Behind a welding robot's elbow, a belt case must be closed against spatter and dust, yet opened for belt changes. Measured from the forearm axis, with y across and z up, the opening is a circle of 56 mm radius with a wing that narrows from ±42 mm at y = 20 to ±28 mm at y = 125; the case's flat rim reaches 66 mm radius, and its wing narrows from ±61 mm at y = 0 to ±44 mm at y = 133. M4 threads lie at 61 mm radius, at 75, 150, 210 and 285° from y, and at y = 123, z = ±36. A 25 mm tube on the axis turns ±180° in a rubber grommet that needs a 32 mm hole, and the screw at 210° also holds a clip for a 13 mm welding lead. A 1 mm rubber gasket lies beneath; 300 covers a year.

The cover only has to stay flat on its gasket, so it is a plain plate of 3 mm DC01 steel, laser cut and powder coated. The longest gap between screws is 110 mm, along the wing, and the thickness is there to keep the gasket pressed over that gap.

Its outline lies 0.5 mm inside the case's edge round the drum and at the wing's end: 65.5 mm radius round the axis, then tangents to a wing that ends at y = 132.5. That leaves a sealing land 9.5 mm wide round the drum. The 4.5 mm screw holes sit in it with 2.75 mm of land inside them and 2.25 mm outside. A button head of 7.6 mm stays within the edge as well. Along the tangents the plate stands out over the case's rim, by up to 3.9 mm near y = 34, where drum and wing meet; the rim is still 10 mm wide there, so the gasket keeps its seat.

The 32 mm hole on the axis takes the grommet. Steel bears spatter, and the welding lead's clip needs no bracket of its own, since it goes under one of the cover's screws.

The model, in CadQuery:

```python
"""Elbow rear cover. The forearm axis (J4) lies at x = 0, y = 140; x runs across and y up. z = 0 is the outer face, and z = 3 lies on the gasket."""

import math
import cadquery as cq


def polar(radius, angle, centre=(0, 0)):
    return centre[0] + radius * math.cos(math.radians(angle)), centre[1] + radius * math.sin(math.radians(angle))


CLEARANCE = {3: 3.4, 4: 4.5, 5: 5.5, 6: 6.6, 8: 9, 10: 11, 14: 15.5}  # ISO 273
COVER_T = 3
J4_Z = 140
WING_END = 133
WING_HALF = 44
REAR_TAPS = [polar(61, a, (0, J4_Z)) for a in (75, 150, 210, 285)] + [(WING_END - 10, J4_Z + s * 36) for s in (-1, 1)]


def wing_outline(radius, half, end):
    """The belt case behind the elbow as (y, z): a drum about J4 with a wing for the motor."""
    start = math.degrees(math.atan2(half, end) + math.acos(radius / math.hypot(end, half)))
    return (
        cq.Workplane("XY")
        .moveTo(*polar(radius, start, (0, J4_Z)))
        .threePointArc((-radius, J4_Z), polar(radius, -start, (0, J4_Z)))
        .lineTo(end, J4_Z - half)
        .lineTo(end, J4_Z + half)
        .close()
    )


TORCH_GROMMET = 32
thickness = COVER_T

cover = wing_outline(65.5, WING_HALF - 0.5, WING_END - 0.5).extrude(thickness)
cover = cover.edges("|Z").edges(">X").fillet(4)

screw_holes = cq.Workplane("XY").pushPoints(REAR_TAPS).circle(CLEARANCE[4] / 2).extrude(thickness)
grommet_hole = cq.Workplane("XY").center(0, J4_Z).circle(TORCH_GROMMET / 2).extrude(thickness)

result = cover.cut(screw_holes).cut(grommet_hole)
```
